- Top of the cover round a track robot's drive pinion. A curved side wall of 96 mm outside radius, open over 84° towards the rack, is welded under it.
- Datum: the pinion's axis, at the lower face of the gearbox neck. The neck is 110 mm across, with four M6 threads on an 84 mm circle, at 45° to the direction of the rack.
- A 55 mm shaft comes down through the middle.
- The pinion's upper face turns 10 mm below the datum. Its teeth reach 84 mm from the axis.
- On one side runs a rack, its tooth tips 76 mm from the axis and its upper face 12 mm below the datum. The heads of its fixing screws reach up to 2 mm below the datum, and come within 90 mm of the axis.
- Load: only a knock or a hand.
- Grease and fibre dust. Annual need: 400.

Height is the tight dimension. Between neck and pinion there are 10 mm, and an M6 head takes 6. Sheet of 2 mm leaves 2 mm between the heads and the turning pinion; thicker sheet would use that up.

Away from the rack the outline follows the side wall at 96 mm, so the weld runs along its edge. Towards the rack it widens past the wall and ends in a straight edge 88 mm from the axis. That covers the mesh, where a finger would be drawn in, from above, and passes the pinion's teeth by 4 mm. It stops 2 mm short of the rack's screw heads, which stand as high as the lid's underside.

A flat sheet alone doesn't keep a finger out from the side. Between its underside and the rack's upper face it leaves a slot 10 mm high, with the pinion's teeth 4 mm behind the edge; ISO 13857 asks for 80 mm behind such a slot. So a strip of 2 mm sheet, 8 mm high, is welded under the straight edge and flush with it, and turned back at both ends to the side wall. That leaves 2 mm over the rack; behind a slot of up to 4 mm, 2 mm of distance is enough. The strip reaches down to the level of the pinion's upper face, and stands 2 mm outside its teeth. Its welds lie on the inside, away from the rack's screw heads.

The middle hole is 68 mm, clear of the shaft by 6.5 mm, and four 6.6 mm holes take the screws. DC01 welds easily to thin sheet. The lid and its strip are laser-cut and tumbled, the strip is bent, and both are powder coated after welding.

The model, in FreeCAD:

```python
"""Pinion lid. z = 0 is its underside, 2 mm below the face of the gearbox neck; the rack lies toward -X."""

import math
import FreeCAD as App
import Part
from FreeCAD import Vector

CLEAR = {3: 3.4, 4: 4.5, 5: 5.5, 6: 6.6, 8: 9, 10: 11, 12: 13.5, 16: 17.5, 20: 22, 24: 26}
PINION_GUARD = (96, 60, 2, 276)
PINION_GUARD_SCREWS = 84


def polar(radius, angle):
    return (radius * math.cos(math.radians(angle)), radius * math.sin(math.radians(angle)))


def ring(circle, count):
    return [polar(circle / 2, 180 / count + 360 * k / count) for k in range(count)]


def rounded(shape, x, radius):
    """The shape with its upright edges at x rounded."""
    edges = [e for e in shape.Edges
             if abs(e.CenterOfMass.x - x) < 1e-4 and abs(e.tangentAt(e.FirstParameter).z) > 0.99]
    return shape.makeFillet(radius, edges)


radius, _, thick, arc = PINION_GUARD
edge, strip = 8 - radius, 8  # the straight edge, and the height of the strip under it, which keeps fingers out over the rack
end, side = polar(radius, arc / 2)  # where the side wall ends

lid = Part.makeBox(radius - edge, 2 * radius, thick, Vector(edge, -radius, 0))
lid = rounded(lid, edge, 30)
lid = rounded(lid, radius, radius - 1)
holes = [Part.makeCylinder(68 / 2, thick)]
holes += [Part.makeCylinder(CLEAR[6] / 2, thick, Vector(x, y, 0)) for x, y in ring(PINION_GUARD_SCREWS, 4)]
lid = lid.cut(holes)

# bent from sheet and welded on
wall = Part.makeBox(end - edge, 2 * side, strip, Vector(edge, -side, -strip))
wall = rounded(wall, edge, 2 * thick)
inside = Part.makeBox(end - edge, 2 * (side - thick), strip, Vector(edge + thick, thick - side, -strip))
inside = rounded(inside, edge + thick, thick)

result = lid.fuse(wall.cut(inside)).removeSplitter()
Part.show(result)
```
